In a robot hand for classrooms, this piece carries the whole thumb and swings it 80° across the palm. Take the pivot axis as z, with z = 0 level with the thumb's seat: a fixed axle, 8 mm in diameter, runs from z = 1.9 to 40.6 mm and has a 3.1 mm bore, 7.5 mm deep, in each end for an M3 pivot screw, while the thumb's 18 mm wide base block sits on z = 0 with M3 holes and 6 mm locating cones at (14.5, -4.1) and (14.5, 18.2). A servo in that block drives the thumb's base joint, and the pin in its horn rises to z = 47 near (21, 8). With the thumb swung fully across the palm, the bracket that holds the axle stands close outside a radius of 18.7 mm about (20.5, 5), in the quarter toward -x and +y, from z = -5 to 0.7. A drive link lies just under z = 52.9 and pulls with up to 31 N on an M2 pin 16 mm from the axis, 15° round from x toward y; a knock can put 10 N sideways on the thumb about 95 mm from the axis. The hand is used indoors, and 100 carriers are needed yearly.

The axle is fixed and bored at both ends, so the carrier has to reach round it. A front ear and a rear leg hold one pivot screw each, threaded into the carrier; the screws turn in the axle's bores. The ears leave 0.4 mm at either end of the axle.

A bar joins front to rear, winding a little round the axle. It is 9.5 x 6.6 mm at its ends and slimmer between them. It carries the drive torque forward to the thumb, so I print the piece lying down and solid in PLA, with the layers along the bar. Standing up, every layer joint would lie across it.

The thumb's block sits on a 5 mm plate with two conical sockets for its cones and two countersunk screws from the front. One corner of the plate has an 18 mm radius.

The rear leg is 4.5 mm thick and cranked. Beyond it a 3 mm arm holds the link's pin, with a boss that gives the M2 screw 5.5 mm of thread in all.

The part in build123d (millimetres):

```python
"""Thumb carrier."""

import math
from build123d import *

M3_SINK = 6.4
M3_FREE = 3.3
M3_PILOT = 2.5
PROUD = 0.8
SMALL_PILOT = 1.6
SMALL_BOSS_D = 4.8
SPIGOT_D = 6
SPIGOT_H = 1.2
SPIGOT_PLAY = 0.1
SWING_R = 4.4
SEAT_PITCH = 22.3
PIVOT_ON_SEAT, PLATE_T, EAR_R, AXLE_R, AXLE_Z = (-14.5, 4.1), 5, 5, 4, (1.9, 40.6)
PLATE, PLATE_R, FRONT_EAR = [(2.5, 23), (2.5, -9), (23.6, -9), (25, 23)], 18, [(-3.4, 0), (-3.4, -11.5), (5, -11.5), (5, 0)]
BAR_ENDS, BAR_SIZE = [(1, -8.2, -2, 2), (-7.6, -4.2, 50, -62)], (9.5, 6.6)  # x, y, z, twist
LEG_Z, ARM_Z, ARM_R, ARM_ANGLE, ARM_HEEL = (41, 45.5), (52.9, 55.9), 16, 15, (13, -5)
ARM_BOSS_TOP = 58.4
THUMB_SEAT = Pos(-PIVOT_ON_SEAT[0], -PIVOT_ON_SEAT[1], 0)
ARM_PIN = (ARM_R * math.cos(math.radians(ARM_ANGLE)), ARM_R * math.sin(math.radians(ARM_ANGLE)))
OVER = Rot(180, 0, 0)


def slab(x, y, z):
    """A box between two limits on each axis."""
    return Solid.make_box(x[1] - x[0], y[1] - y[0], z[1] - z[0], Plane(origin=(x[0], y[0], z[0])))


def rod(d, z0, z1):
    return Solid.make_cylinder(d / 2, z1 - z0, Plane.XY.offset(z0))


def turned(side):
    """A solid of revolution from its half section, given as (radius, height)."""
    return Solid.revolve(Face(Wire.make_polygon([(r, 0, z) for r, z in side])), 360, Axis.Z)


def screw_way(depth, d=M3_FREE):
    """The room for a countersunk M3 whose head ends at z = 0, over a free hole or a pilot hole."""
    rim = M3_SINK / 2
    return turned([(0, 3), (rim, 3), (rim, 0), (d / 2, d / 2 - rim), (d / 2, -depth), (0, -depth)])


def spigot(play=0):
    """A locating cone that stands on z = 0; with play, its socket."""
    return Solid.make_cone(SPIGOT_D / 2 + play, SPIGOT_D / 2 + play - 0.6, SPIGOT_H + 2 * play)


def seat_screws(height):
    """The heads of the thumb block's two screws, in the frame of its seat."""
    return [Pos(0, y, -height) * OVER for y in (0, SEAT_PITCH)]


def seat_sockets():
    """The sockets for the thumb block's two locating cones, in the frame of its seat."""
    return [Pos(0, y) * OVER * spigot(SPIGOT_PLAY) for y in (0, SEAT_PITCH)]


def pivot_places():
    """The heads of the two screws that the carrier swings on."""
    return [Pos(0, 0, AXLE_Z[0] - 0.4 - PLATE_T - PROUD) * OVER, Pos(0, 0, LEG_Z[1] + PROUD)]


def carrier_bar(inward=0):
    """The carrier's bar, which winds a little round the axle."""
    with BuildPart() as bar:
        for x, y, z, twist in BAR_ENDS:
            with BuildSketch(Plane.XY.offset(z)):
                with Locations(Pos(x, y) * Rot(0, 0, twist) * Pos(0, inward)):
                    RectangleRounded(BAR_SIZE[0], BAR_SIZE[1] + 2 * inward, 0.8)
        loft(ruled=True)
    return bar.part


ear_top = AXLE_Z[0] - 0.4
with BuildPart() as carrier:
    with BuildSketch() as plate:
        Polygon(*PLATE, align=None)
        fillet(plate.vertices().sort_by_distance(PLATE[0])[0], PLATE_R)
    extrude(amount=PLATE_T, dir=(0, 0, -1))
    chamfer(carrier.faces().sort_by(Axis.Z)[0].edges(), 0.6)
    with BuildSketch(Plane.XY.offset(ear_top)) as ear:  # the front ear
        Polygon(*FRONT_EAR, align=None)
        fillet(ear.vertices().sort_by_distance(FRONT_EAR[1])[0], AXLE_R)
        Circle(EAR_R)
    extrude(amount=PLATE_T, dir=(0, 0, -1))
    add(carrier_bar().split(Plane.XY))
    chamfer(carrier.faces().filter_by(Plane.XY).sort_by(Axis.Z)[-1].edges(), 0.6)
    with BuildSketch(Plane.XY.offset(LEG_Z[0])):  # the rear leg, cranked over the base servo's horn
        Circle(EAR_R)
        Polygon((-8, 0), (-5, -7), (9, -7), (9, 3), (0, EAR_R), align=None)
    extrude(amount=LEG_Z[1] - LEG_Z[0], dir=(0, 0, 1))
    add(slab((4.5, 9), (-7, 3), (LEG_Z[1], ARM_Z[0])))
    with BuildSketch(Plane.XY.offset(ARM_Z[0])):
        Polygon((4.5, -7), (ARM_HEEL[0], ARM_HEEL[1] - 3), (ARM_HEEL[0] + 3, ARM_HEEL[1]), (ARM_PIN[0] + 3, ARM_PIN[1]), (ARM_PIN[0], ARM_PIN[1] + 3), (4.5, 3), align=None)
        with Locations(ARM_HEEL, ARM_PIN):
            Circle(3)
    extrude(amount=ARM_Z[1] - ARM_Z[0], dir=(0, 0, 1))
    add(Pos(ARM_PIN) * rod(SMALL_BOSS_D + 0.4, ARM_Z[1], ARM_BOSS_TOP))
    add([Pos(ARM_PIN) * rod(SMALL_PILOT, ARM_Z[0], ARM_BOSS_TOP), *[THUMB_SEAT * socket for socket in seat_sockets()]], mode=Mode.SUBTRACT)
    add([rod(2 * SWING_R, ear_top, LEG_Z[0]), *[place * screw_way(7, M3_PILOT) for place in pivot_places()]], mode=Mode.SUBTRACT)
    add([THUMB_SEAT * place * screw_way(7) for place in seat_screws(PLATE_T + PROUD)], mode=Mode.SUBTRACT)

result = carrier.part
```
